At each front corner of a drone's frame, one M6 tie bolt crosses an empty slot in an aluminium casting. The slot's cheeks are 5.85 mm thick and stand 50.3 mm apart, and the bolt runs square to them, 7.5 mm from their open edge. Tightened to about 9 kN, it would pull the cheeks together and crack them. Provide what keeps them apart. It is put in from the open side before the bolt, and has to stay there by itself until the bolt comes. Spray and rain reach it. 4,000 a year.

A plain sleeve round the bolt takes the clamping force straight from cheek to cheek. I turn it from 6061-T6 bar and part it off, which at this size is a few seconds' work.

The length is 50.2 mm: 0.1 less than the slot, so it slides in from the side, and the cheeks need to close by only that much before they bear. Glue at its ends holds it until the bolt is through.

The bore is 7 mm, so the bolt passes even if the sleeve is glued slightly off centre. Outside it is 12 mm, which keeps it 1.5 mm inside the cheeks' open edge. The section is π/4 × (12² − 7²) = 74.6 mm², so 9 kN gives 121 MPa, less than half the yield. Anodising keeps the spray from eating it.

CAD program (build123d, mm):

```python
"""Root spacer."""

from functools import cache
from build123d import *

CUT = Mode.SUBTRACT
BOX_H = 50
BOX_WALL = 2
SLOT_HALF = 25.15
CRUSH_SLEEVE = (12, 7, BOX_H - 2 * BOX_WALL - 0.2)  # outside, bore, length
ROOT_SPACER = (*CRUSH_SLEEVE[:2], 2 * SLOT_HALF - 0.1)


@cache
def make_ring(d, bore, height):
    """Bands, washers, sleeves, pipes and round gaskets."""
    with BuildPart() as ring:
        with BuildSketch():
            Circle(d / 2)
            Circle(bore / 2, mode=CUT)
        extrude(amount=height)
    return ring.part


result = make_ring(*ROOT_SPACER)
```
